- Job: join a dispensing robot's work table to its guide blocks, round a fixed cover that keeps glue off the rails.
- Datum: centre of the guide blocks' top plane; x along travel, y across, mm.
- Four blocks, 32 wide, centred at (±28, ±30), each with M3 on 20 × 25.
- Fixed cover above: underside at z 8 within y ±53. Its edges fill y 53 to 60 and reach down to z −7.
- Deck at z −18.
- Table underside at z 14: M5 on 60 × 132; two 5 mm dowels at (0, ±66).
- Belt holder underneath: M3 screws from above at (±9, 4.5). Sensor flag underneath: M3 threads at (−26, −9) and (−19, −9).
- Travel buffers, 10 in diameter, at z 2.5, meet the ends: at y −20 on the end at x −55, at y 20 on the end at x 55.
- Load: 10 kg on the table, possibly all on one side, plus 1.5 kg of moving parts.
- Quantity: 300 a year.

The load has to get from blocks inside the cover to a table above it. A slot through the cover would let glue in, so the saddle goes round the cover's edges. From a 6.5 mm plate on the blocks it dips to z −12, passes under each edge with 1 mm to spare, and rises outside to the table.

That shape is constant along the travel, so it is extruded in 6063-T6 and sawn to 110 mm. The seats for blocks and table are then machined, which makes them flat and parallel.

The dip is 4 mm thick. With 113 N all on one side and a 20 mm lever from block edge to table screw, it bends at 113 × 20 / (110 × 4² / 6) = 8 MPa. The outer walls are 11 mm wide to hold the M5 threads and dowels.

Screw heads for blocks and belt holder sink into the plate, over 3 mm of metal, because only 1.5 mm is free under the cover.

The part in CadQuery (millimetres):

```python
"""Y saddle."""

import math
import cadquery as cq

PITCH = {3: 0.5, 4: 0.7, 5: 0.8, 6: 1.0}  # ISO metric coarse
CLEARANCE = {3: 3.4, 4: 4.5, 5: 5.5, 6: 6.6}
COUNTERBORE = {3: 6, 4: 7.5, 5: 10}
DRILL_POINT = 118
LEAD_IN = 0.3
DOWEL_D = 5
DOWEL_L = 10
PIN_GRIP = 0.03
BELT_PITCH = 3
RAIL_V = 30
BLOCK_HOLES = (20, 25)
BLOCK_U = 28
SADDLE_L, SADDLE_T, SADDLE_WEB = 110, 6.5, 3
HOLDER_TEETH = 12
HOLDER_L = HOLDER_TEETH * BELT_PITCH
HOLDER_SCREWS = [(-HOLDER_L / 4, 4.5), (HOLDER_L / 4, 4.5)]
FLAG_U = -22.5
FLAG_HOLES = [(-3.5, -9), (3.5, -9)]
Y_DIP_T = 4
Y_WING, Y_WING_H, Y_DIP, Y_CHANNEL = (61, 72), 14, 12, 94
TABLE_FIXINGS = (132, 60)


def four(width, height, centre=(0, 0)):
    return [(centre[0] + a * width / 2, centre[1] + b * height / 2) for a in (-1, 1) for b in (-1, 1)]


def both_halves(half, centre=0):
    """Corners of a symmetric outline from those of its right half."""
    return [(centre + x, *rest) for x, *rest in half] + [(centre - x, *rest) for x, *rest in reversed(half)]


def point_length(d):
    return d / 2 / math.tan(math.radians(DRILL_POINT / 2))


def turned(profile):
    """A hole's shape from its half profile (radius, z), with its mouth at z = 0."""
    return cq.Workplane("XZ").polyline(profile).close().revolve(360, (0, 0), (0, 1)).val()


def tapped_hole(m, depth):
    """A blind tapped hole with its pilot drill's point."""
    drill_d = round(m - PITCH[m] + 0.01, 1)
    drill_depth = depth + 2.5 * PITCH[m]
    return turned([(0, 0), (m / 2, 0), (m / 2, -depth), (drill_d / 2, -depth),
                   (drill_d / 2, -drill_depth), (0, -drill_depth - point_length(drill_d))])


def reamed_hole(d, depth):
    """A blind one has a flat floor."""
    drill_d = round(d - 0.2 + 0.01, 1)
    drill_depth = depth + 1
    return turned([(0, 0), (d / 2 + LEAD_IN, 0), (d / 2, -LEAD_IN), (d / 2, -depth),
                   (drill_d / 2, -depth), (drill_d / 2, -drill_depth), (0, -drill_depth)])


# It dips under the cover's skirts and rises outside them to the table.
floor, (inner, outer) = Y_DIP_T - Y_DIP, Y_WING
section = both_halves([(Y_CHANNEL / 2, 0), (Y_CHANNEL / 2, -Y_DIP, 1), (outer, -Y_DIP, 4), (outer, Y_WING_H), (inner, Y_WING_H),
                       (inner, floor, 1), (52, floor, 1), (52, SADDLE_T, 1)])

saddle = cq.Workplane("YZ").polyline([c[:2] for c in section]).close().extrude(SADDLE_L / 2, both=True)
for y, z, radius in (c for c in section if len(c) == 3):
    saddle = saddle.edges("|X").edges(cq.selectors.NearestToPointSelector((0, y, z))).fillet(radius)

# Blocks, belt holder and home flag
block_places = four(2 * BLOCK_U, 2 * RAIL_V)
block_holes = [p for place in block_places for p in four(*BLOCK_HOLES, place)]
saddle = (
    saddle.copyWorkplane(cq.Workplane("XY", origin=(0, 0, SADDLE_T)))
    .pushPoints(block_holes + HOLDER_SCREWS)
    .cboreHole(CLEARANCE[3], COUNTERBORE[3], SADDLE_T - SADDLE_WEB, SADDLE_T)
    .copyWorkplane(cq.Workplane("XY", origin=(0, 0, SADDLE_T)))
    .pushPoints([(FLAG_U + u, v) for u, v in FLAG_HOLES])
    .hole(3, SADDLE_T)
)

# Table screws and dowels
table_tap = tapped_hole(5, 10)
table_ream = reamed_hole(DOWEL_D - PIN_GRIP, DOWEL_L / 2)
saddle = (
    saddle.copyWorkplane(cq.Workplane("XY", origin=(0, 0, Y_WING_H)))
    .pushPoints(four(*TABLE_FIXINGS[::-1]))
    .cutEach(lambda loc: table_tap.moved(loc), True)
    .copyWorkplane(cq.Workplane("XY", origin=(0, 0, Y_WING_H)))
    .pushPoints([(0, -TABLE_FIXINGS[0] / 2), (0, TABLE_FIXINGS[0] / 2)])
    .cutEach(lambda loc: table_ream.moved(loc), True)
)

result = saddle
```
